Where the supply cable enters the motor of an outdoor actuator, spray and dust must stay out, to IP54. This part closes the gap round the cable.

- The cable is round, 3 mm across, and leaves at right angles to the motor's axis.
- It passes a notch in a round plastic wall. The notch is 4.2 mm wide at its open end, 4.1 mm at its floor and 5.2 mm deep, with the cable midway down.
- The wall's inner face is 15.5 mm from the motor's axis, its outer face 16.9 mm.
- A flat metal cap closes the notch. Outside, a 0.8 mm joint with a gasket shows between wall and cap.
- The part goes in from the open end, already on the cable.
- Inside, keep at least 12 mm from the axis. A separate stop there takes any pull on the cable.
- A 2 mm tie bolt runs parallel to the motor's axis, 13.6 mm from it and 15° to one side of the cable.
- Surroundings: -20 to 60 °C, motor heat, traces of grease, no servicing.
- Quantity: 50,000 a year.

To seal, the rubber must be squeezed on every side of the cable and of the notch. The neck is therefore 4.5 mm wide and 5.5 mm high, 0.3 mm more than the notch each way, and the cap presses it down as it closes. The hole is 2.6 mm for the 3 mm cable. Beside the cable, 0.95 mm of rubber is squeezed into about 0.6 mm.

The rubber is chloroprene, which stands ozone, traces of grease and these temperatures. NBR stands the grease but not the open air: ozone cracks it where it is stretched, and the cable stretches the hole by 15%. Moulding forms the grooves and the cross hole in one piece, with a slide for the hole.

A groove 1.35 mm wide at each side grips the wall, so the part slides in from the open end and cannot move in or out. Its flanges are 6 mm wide and cover the notch's edges by 0.9 mm a side. The inner one starts 14 mm from the axis, clear of the cable's stop. One corner of it all but touches the tie bolt, which does soft rubber no harm, but it can grow no further that way. The outer one reaches to 20 mm and stands 0.6 mm above the neck, in front of the gasket's edge, where it shields the joint above the notch from direct spray. As the stop takes the pull, the grommet needs no grip on the cable beyond its seal.

The model, in FreeCAD:

```python
"""Grommet, of chloroprene. The cable runs along x; grooves at both sides take the brush housing's wall."""

import FreeCAD as App
import Part
from FreeCAD import Vector

GASKET_GAP = 0.8
SEAM_GAP = 0.6
LUG_H = 14
COVER_H = 12.9
BASE_H = 5.5
Z_BASE = LUG_H + COVER_H + SEAM_GAP
Z_DECK = Z_BASE + BASE_H
MOTOR_D = 34
CAN_BORE = 31
SHIELD_H = 4.2
CAN_L = 57.8
HOUSING_H = 14
Z_CAN = Z_DECK + SHIELD_H + GASKET_GAP
Z_HOUSING = Z_CAN + CAN_L + GASKET_GAP
Z_CABLE, GROMMET_W, GROMMET_R, GROMMET_BORE, NOTCH_W = 108, 6, 20, 2.6, 4.2

half = Z_HOUSING + HOUSING_H - Z_CABLE + 0.15
wall = Part.makeCylinder(MOTOR_D / 2 - 0.15, 2 * half, Vector(0, 0, -half))
wall = wall.cut(Part.makeCylinder(CAN_BORE / 2, 2 * half, Vector(0, 0, -half)))

grommet = Part.makeBox(6, GROMMET_W, 2 * half + 0.6, Vector(GROMMET_R - 6, -GROMMET_W / 2, -half))
outer = [e for e in grommet.Edges if e.CenterOfMass.x > GROMMET_R - 0.01]
grommet = grommet.makeFillet(0.5, outer)
grommet = grommet.cut(wall)

notch = NOTCH_W + 0.3
web = Part.makeBox(4, notch, 2 * half, Vector(GROMMET_R - 5.5, -notch / 2, -half))
grommet = grommet.fuse(web).removeSplitter()

# turned so that the cylinder's seam lies away from the grommet
top = Part.makeCylinder(MOTOR_D / 2, 1, Vector(0, 0, half))
top = top.rotated(Vector(0, 0, 0), Vector(0, 0, 1), 180)
grommet = grommet.cut(top)

bore = Part.makeCylinder(GROMMET_BORE / 2, 14, Vector(GROMMET_R - 7, 0, 0), Vector(1, 0, 0))
grommet = grommet.cut(bore)

result = grommet.removeSplitter()
Part.show(result)
```
